Cables and hoses stand still in the middle of an indexer while its turret rotates round them. They need a guard, and the oil round the turret must stay out. Heights in mm, from the machine's frame face.

- Rear cover: 155 bore from 14 to 37, with a 163 recess behind it from 1 to 14.
- Turret: turning bore of 164, from height 200 upward.
- Rotating lip seal for a 150 shaft, between 269 and 284, pushed on from the front.
- The output ends at 295, and a dial is bolted over it.
- Clear passage of at least 115.
- No torque beyond the seal's drag; 50 steps of 30° a minute.
- One in each of 120 units a year.

The seal sets the outside at 150 mm, and a wall of 10 mm leaves a 130 mm passage. The turret's bore stays 7 mm away all round. The front end stops at 294.5 mm, just below the dial. Both bore ends have 2 mm chamfers, so that cables do not bear on a sharp edge.

At the rear, a 162 mm collar lies in the cover's recess and sets the height. The seat above it is 0.09 mm oversize for a shrink fit. Warming the cover by 80 K opens its bore by 155 × 11.5 × 10⁻⁶ × 80 = 0.14 mm, enough to drop the tube in. An O-ring groove in the seat makes it oil-tight.

The seal comes on last, so the tip narrows to 143 mm over 10 mm to open the lip. The part is turned from C45. Its seal track is induction hardened and ground, because the lip rubs always in the same place.

The model, in FreeCAD:

```python
"""Centre tube."""

import FreeCAD as App
import Part
from FreeCAD import Vector
from math import hypot

GAP = 0.5
EDGE = 1
LEAD_IN = 2
GROOVE_W = 4
GROOVE_DEPTH = 2.4
SPIGOT_H = 295
TUBE_BORE, TUBE_D, TUBE_SEAT_D, TUBE_COLLAR_D, TUBE_GRIP = 130, 150, 155, 162, 0.09
TUBE_LEAD = (143, 10)
TUBE_TOP = SPIGOT_H - GAP
COVER_H, COVER_SEAT_H, COVER_ORING_H, COVER_TOP = 1, 14, 24, 37
TUBE_OUTSIDE = [(TUBE_COLLAR_D, COVER_H, GAP), (TUBE_COLLAR_D, COVER_SEAT_H), (TUBE_SEAT_D + TUBE_GRIP, COVER_SEAT_H),
                (TUBE_SEAT_D + TUBE_GRIP, COVER_TOP, EDGE), (TUBE_D, COVER_TOP), (TUBE_D, TUBE_TOP - TUBE_LEAD[1]), (TUBE_LEAD[0], TUBE_TOP)]
TUBE_INSIDE = [(TUBE_BORE, COVER_H, LEAD_IN), (TUBE_BORE, TUBE_TOP, LEAD_IN)]


def turned(*steps):
    """Revolves an outline of (diameter, z) corners about Z; a third number chamfers that corner."""
    points = [Vector(d / 2, 0, z) for d, z in chamfered(steps)]
    section = Part.Face(Part.makePolygon(points + points[:1]))
    return section.revolve(Vector(0, 0, 0), Vector(0, 0, 1), 360)


def chamfered(steps):
    """The plain (diameter, z) corners of such an outline."""
    corners = []
    for before, (d, z, *edge), after in zip([steps[-1], *steps], steps, [*steps[1:], steps[0]]):
        for other in (before, after) if edge else ():
            share = edge[0] / hypot((other[0] - d) / 2, other[1] - z)
            corners.append((d + (other[0] - d) * share, z + (other[1] - z) * share))
        corners += [] if edge else [(d, z)]
    return corners


def hoop(bore, outside, z0, z1):
    return turned((bore, z0), (outside, z0), (outside, z1), (bore, z1))


def oring_groove(d, z):
    """Floor, outside, start and end of the groove in a spigot."""
    return d - 2 * GROOVE_DEPTH, d + GAP, z - GROOVE_W / 2, z + GROOVE_W / 2


tube = turned(*TUBE_OUTSIDE, *TUBE_INSIDE[::-1])  # stands still, so that cables don't chafe
tube = tube.cut(hoop(*oring_groove(TUBE_SEAT_D, COVER_ORING_H)))

result = tube
Part.show(result)
```
